This tube joins hub and nose of a speed drone and holds its 236 g battery, which pushes back with 15 N. Stations count forward from the motor pads, angles from sideways; the hatch is at 90°.

- Outer skin: stations 24 to 187. Outside radius 30.2 at 24, 34.6 at 60, 38.2 at 100, 40.2 at 170.
- Hub: a ring of radius 27, 8 long, enters you. M3 threads at station 30, at -20°, -90° and -160°, in bosses that reach radius 27.2 and station 34. Its bayonet groove takes a peg at 81 to 99°, 3.5 long and reaching in to radius 25, after a 22° twist. Its circuit board, radius 26 but cut flat 20 from the axis on the hatch side, where the peg passes, reaches station 39.2; plugs on it, up to 16.8 sideways, reach 45.5.
- Nose: a socket of radius 36.3, keyway at 90°, 4.6 wide and out to radius 37.1, M3 screws at station 193, same angles.
- Battery tray: 45.8 wide, stations 90 to 178, put in through the hatch; underside 24 below the axis, M3 at stations 108 and 158.
- Hatch: 130 x 56, corners R20, 2 thick, centred at 117.5; M2 at 55.5 and 179.5.
- A 3 mm video lead runs along one side.

Full sun; 100 a year.

Sun rules out PLA, so I take ASA, filament printed upright on the rear seam. The wall is 2 mm.

The hatch opening is 118 x 52 mm. Round it the wall thickens, so that a 2 mm ledge remains under the flush pane, 6 mm wide at the ends and 2 mm at the sides. Bosses under the ledge's ends take M2 inserts.

The rear screws leave 220° free on the hatch side. The peg closes that gap and sets the angle. In front, a spigot of radius 36 enters the nose with 0.3 mm of play. It carries three insert bosses that stand 0.2 mm proud, so the screws hardly bend the socket, and a 4 mm key.

Two blocks under the tray, 10 mm wide, have 45° undersides that print unsupported. Two 4 mm thick side rails run along the bay, each with three 3.2 mm holes for cable ties. Their rear ends are square and stand about 10 mm out from the wall, so they need support in the print, as does the front edge of the hatch opening; it comes out through the rear and the hatch.

CAD program (build123d, mm):

```python
"""Middle body."""

import math
from functools import cache
from build123d import *

FORE = [(-30, 21.2), (-6, 25.4), (24, 30.2), (60, 34.6), (100, 38.2), (140, 40), (170, 40.2),
        (200, 38.7), (230, 33.5), (260, 24.4), (280, 14.2), (291, 0)]  # station, radius
OUTSIDE = 50  # a radius clear of the whole body
WALL = 2
FIT = 0.3  # clearance a side between prints
LEAD_IN = 0.5
REAR_SEAM, NOSE_SEAM = 24, 187
SPIGOT_L, SPIGOT_WALL = 8, 2
REAR_SPIGOT_R, NOSE_SPIGOT_R = 27, 36
KEY_W, KEY_H = 4, 0.8  # clocks the nose seam
PEG_ARC, PEG_L = (81, 99), 3.5  # a bayonet ties the rear seam's hatch side and clocks it; degrees from X
SEAM_SCREWS = (-20, -90, -160)  # degrees from X, all on the belly side
SEAM_SCREW_Z, SEAM_TAB_L = 6, 10  # from the seam; the bosses run on past the ring
SEAM_LAND = 0.2  # the bosses stand proud of the ring, so that the screws hardly bend the socket
SEAM_SEAT_D = 6.2  # flat seat of a button head, with a whole wall under it
BOSS_D, BOSS_L = 8, 5  # round the inserts
M3_CLEAR = 3.4
M3_INSERT_D = 4
M3_INSERT_HOLE_L = 7
M2_INSERT_D = 3
INSERT_BELOW = 0.1  # under a curved face
PANE_T = 2
HATCH_Z, HATCH_L, HATCH_W, HATCH_R = 117.5, 130, 56, 20
HATCH_END_LIP, SIDE_LIP, LIP_T = 6, 2, 2
HATCH_SCREWS = (HATCH_Z - 62, HATCH_Z + 62)
HATCH_BOSS_D, HATCH_BOSS_L = 6, 4
RIM_W = 3  # of the thick rim at each end of an opening
HATCH_RIM_X = 14
RAIL = [(41, 18.5), (126, 27), (178, 27)]  # station, inner edge
RAIL_TOP, RAIL_T = -8, 4
RAIL_HOLES, RAIL_HOLE_D, RAIL_HOLE_INSET = (67, 100, 119), 3.2, 5.6
BATTERY_H = 40
BATTERY_PAD_T = 1
TRAY_TOP, TRAY_T = -BATTERY_H / 2 - BATTERY_PAD_T, 3
TRAY_SCREWS, KEEL_W, KEEL_H = (108, 158), 10, 18
UP = (Align.CENTER, Align.CENTER, Align.MIN)
DOWN = (Align.CENTER, Align.CENTER, Align.MAX)


def polar(radius, degrees):
    return radius * math.cos(math.radians(degrees)), radius * math.sin(math.radians(degrees))


@cache
def meridian(depth=0):
    """The fore body's outline as (radius, station), on the skin or at a depth under it."""
    points = [Vector(r, z) for z, r in FORE]
    ends = [points[1] - points[0], Vector(-1, 0)]
    curve = Edge.make_spline(points, ends)
    if not depth:
        return curve
    steps = [math.sin(math.pi / 2 * k / 30) for k in range(31)]
    inner = [curve @ s + (curve % s).rotate(Axis.Z, 90) * depth for s in steps]
    return Edge.make_spline([*inner[:-1], Vector(0, inner[-1].Y)], ends)


def on_skin(station, depth=0):
    """Radius of the fore body at a station, and the slope of its skin in degrees."""
    curve, low, high = meridian(depth), 0.0, 1.0
    for _ in range(30):
        middle = (low + high) / 2
        low, high = (middle, high) if (curve @ middle).Y < station else (low, middle)
    return (curve @ low).X, math.degrees(math.atan2((curve % low).X, (curve % low).Y))


@cache
def skin(depth=0):
    """The solid of revolution that lies a depth under the skin."""
    curve = meridian(depth)
    with BuildPart() as body:
        with BuildSketch(Plane(origin=(0, 0, 0), x_dir=(0, -1, 0), z_dir=(-1, 0, 0))):
            with BuildLine():
                add(curve)
                Polyline(curve @ 1, (0, (curve @ 0).Y), curve @ 0)
            make_face()
        revolve(axis=Axis.Z)
    return body.part


def turned(*outline):
    """A solid of revolution about Z from (radius, station) corners."""
    with BuildPart() as ring:
        with BuildSketch(Plane(origin=(0, 0, 0), x_dir=(0, 1, 0), z_dir=(1, 0, 0))):
            with BuildLine():
                Polyline(*outline, close=True)
            make_face()
        revolve(axis=Axis.Z)
    return ring.part


def sector(start, end, inner, outer, rear, front):
    """A part of a ring about Z, between two angles, two radii and two stations."""
    with BuildPart() as part:
        with BuildSketch(Plane(origin=(0, 0, 0), x_dir=(*polar(1, start), 0), z_dir=(*polar(1, start - 90), 0))):
            Polygon((inner, rear), (outer, rear), (outer, front), (inner, front), align=None)
        revolve(axis=Axis.Z, revolution_arc=end - start)
    return part.part


def plan(height=0):
    """A plane that faces the hatch side; its x runs along the body and its y along X."""
    return Plane(origin=(0, height, 0), x_dir=(0, 0, 1), z_dir=(0, 1, 0))


def radial(station, degrees, radius):
    """A plane on the body's side whose z points outward and whose x points to the nose."""
    return Plane(origin=(*polar(radius, degrees), station), x_dir=(0, 0, 1), z_dir=(*polar(1, degrees), 0))


def rail_hole(station):
    (z0, x0), (z1, x1) = RAIL[:2]
    return x0 + (x1 - x0) * (station - z0) / (z1 - z0) + RAIL_HOLE_INSET


def on_crown(station):
    """A plane on the hatch side's middle line, tangent to the skin."""
    radius, slope = on_skin(station)
    return Plane(origin=(0, radius, station), x_dir=(1, 0, 0), z_dir=(0, *polar(1, -slope)))


def seam_screw_seats(seam, radius):
    return [radial(seam + SEAM_SCREW_Z, a, radius + FIT + WALL) for a in SEAM_SCREWS]


def seam_insert_seats(seam, radius):
    return [radial(seam + SEAM_SCREW_Z, a, radius + SEAM_LAND - INSERT_BELOW) for a in SEAM_SCREWS]


def spigot(seam, radius):
    """The ring that enters the next section, with its insert bosses."""
    end, bore = seam + SPIGOT_L, radius - SPIGOT_WALL
    tab, land, root = seam + SEAM_TAB_L, radius + SEAM_LAND, seam - BOSS_L - 1
    with BuildPart() as ring:
        for angle in SEAM_SCREWS:
            side = Plane(origin=(0, 0, 0), x_dir=(*polar(1, angle), 0), z_dir=(*polar(1, angle - 90), 0))
            with BuildSketch(side):
                Polygon((radius - BOSS_L, tab), (radius - BOSS_L, seam), (radius + 1, root), (radius + 1, tab), align=None)
            extrude(amount=BOSS_D / 2, both=True)
        add(turned((0, root), (land + 1, root), (land + 1, seam - 1), (land, seam - 1), (land, tab - LEAD_IN), (land - LEAD_IN, tab), (0, tab)),
            mode=Mode.INTERSECT)
        add(turned((bore, seam - 1), (radius, seam - 1), (radius, end - LEAD_IN), (radius - LEAD_IN, end), (bore, end)))
        with Locations(*seam_insert_seats(seam, radius)):
            Cylinder(M3_INSERT_D / 2, 2 * BOSS_L + 2, mode=Mode.SUBTRACT)
    return ring.part


def socket_land(seam, radius):
    """The thick rim of a socket, which runs out into the wall."""
    bore, end = radius + FIT, seam + SEAM_TAB_L + 1
    with BuildPart() as land:
        add(turned((bore, seam), (bore + 5, seam), (bore + 5, end + 5), (bore, end)))
        add(skin(WALL / 2), mode=Mode.INTERSECT)
    return land.part


def socket_cuts(seam, radius):
    """Lead-in, screw holes and flat seats of a socket."""
    bore = radius + FIT
    with BuildPart() as cuts:
        add(turned((0, seam - 1), (bore + LEAD_IN + 1, seam - 1), (bore - 0.5, seam + LEAD_IN + 0.5), (0, seam + LEAD_IN + 0.5)))
        with Locations(*seam_screw_seats(seam, radius)):
            Cylinder(SEAM_SEAT_D / 2, 2 * WALL, align=UP)
            Cylinder(M3_CLEAR / 2, 2 * WALL, align=DOWN)
    return cuts.part


def hatch_outline(grow=0):
    with BuildSketch() as outline:
        with Locations((HATCH_Z, 0)):
            RectangleRounded(HATCH_L + 2 * grow, HATCH_W + 2 * grow, HATCH_R + grow)
    return outline.sketch


def hatch_opening():
    with BuildSketch() as outline:
        with Locations((HATCH_Z, 0)):
            RectangleRounded(HATCH_L - 2 * HATCH_END_LIP, HATCH_W - 2 * SIDE_LIP, HATCH_R - HATCH_END_LIP)
    return outline.sketch


def patch(outline, outer=None, inner=None):
    """The hatch side of the body within an outline, between two depths under the skin."""
    with BuildPart() as piece:
        with BuildSketch(plan(1)):
            add(outline)
        extrude(amount=OUTSIDE)
        if outer is not None:
            add(skin(outer), mode=Mode.INTERSECT)
        if inner is not None:
            add(skin(inner), mode=Mode.SUBTRACT)
    return piece.part


def thick_rim(rear, front, foot):
    """The thicker wall round an opening, between two stations and two flanks at 45 degrees."""
    with BuildPart() as rim:
        with BuildSketch(Plane.XY.offset(rear - RIM_W)):
            Polygon((-foot, 0), (foot, 0), (foot + OUTSIDE, OUTSIDE), (-foot - OUTSIDE, OUTSIDE), align=None)
        extrude(amount=front - rear + 2 * RIM_W)
        add(skin(WALL / 2), mode=Mode.INTERSECT)
        add(skin(PANE_T + LIP_T), mode=Mode.SUBTRACT)
    return rim.part


def bay_fittings():
    """The two side rails, the keel blocks under the battery tray and the land behind the nose spigot."""
    bore = NOSE_SPIGOT_R - SPIGOT_WALL
    with BuildPart() as fittings:
        with BuildSketch(plan(RAIL_TOP)):
            Polygon(*RAIL, (RAIL[-1][0], OUTSIDE), (RAIL[0][0], OUTSIDE), align=None)
            with Locations(*[(z, rail_hole(z)) for z in RAIL_HOLES]):
                Circle(RAIL_HOLE_D / 2, mode=Mode.SUBTRACT)
            mirror(about=Plane.XZ)
        extrude(amount=-RAIL_T)
        for z in TRAY_SCREWS:
            top = TRAY_TOP - TRAY_T
            with BuildSketch(Plane.YZ):
                rear, front = z - KEEL_W / 2, z + KEEL_W / 2
                Polygon((top, rear), (top, front), (top - KEEL_H, front), (top - KEEL_H, rear - KEEL_H), align=None)
            extrude(amount=KEEL_W / 2, both=True)
            with Locations(plan(top).shift_origin((0, top, z))):
                Cylinder(M3_INSERT_D / 2, M3_INSERT_HOLE_L, align=DOWN, mode=Mode.SUBTRACT)
        add(turned((bore, NOSE_SEAM), (bore, NOSE_SEAM - 3), (bore + 6, NOSE_SEAM - 10), (bore + 6, NOSE_SEAM)))
        add(skin(WALL / 2), mode=Mode.INTERSECT)
    return fittings.part


seats = [on_crown(z) for z in HATCH_SCREWS]
with BuildPart() as peg:  # of the bayonet
    add(sector(*PEG_ARC, REAR_SPIGOT_R - SPIGOT_WALL, REAR_SPIGOT_R + WALL, REAR_SEAM, REAR_SEAM + PEG_L))
    chamfer(peg.edges().group_by(Axis.Z)[-1].filter_by(GeomType.LINE), LEAD_IN)
with BuildPart() as body:
    add(skin())
    split(bisect_by=Plane.XY.offset(REAR_SEAM))
    split(bisect_by=Plane.XY.offset(NOSE_SEAM), keep=Keep.BOTTOM)
    add(skin(WALL), mode=Mode.SUBTRACT)
    add(thick_rim(HATCH_Z - HATCH_L / 2, HATCH_Z + HATCH_L / 2, HATCH_RIM_X))
    add(bay_fittings())
    add(socket_land(REAR_SEAM, REAR_SPIGOT_R))
    add(spigot(NOSE_SEAM, NOSE_SPIGOT_R))
    with Locations((0, NOSE_SPIGOT_R, NOSE_SEAM)):
        Box(KEY_W, 2 * KEY_H, SPIGOT_L - 2, align=UP)
    with Locations(*[seat.offset(-PANE_T - 0.5) for seat in seats]):
        Cylinder(HATCH_BOSS_D / 2, HATCH_BOSS_L, align=DOWN)
    add(patch(hatch_outline(FIT), inner=PANE_T), mode=Mode.SUBTRACT)
    add(patch(hatch_opening()), mode=Mode.SUBTRACT)
    with Locations(*seats):
        Cylinder(M2_INSERT_D / 2, PANE_T + HATCH_BOSS_L + 1, align=DOWN, mode=Mode.SUBTRACT)
    add(socket_cuts(REAR_SEAM, REAR_SPIGOT_R), mode=Mode.SUBTRACT)
    add(peg.part)

result = body.part
```
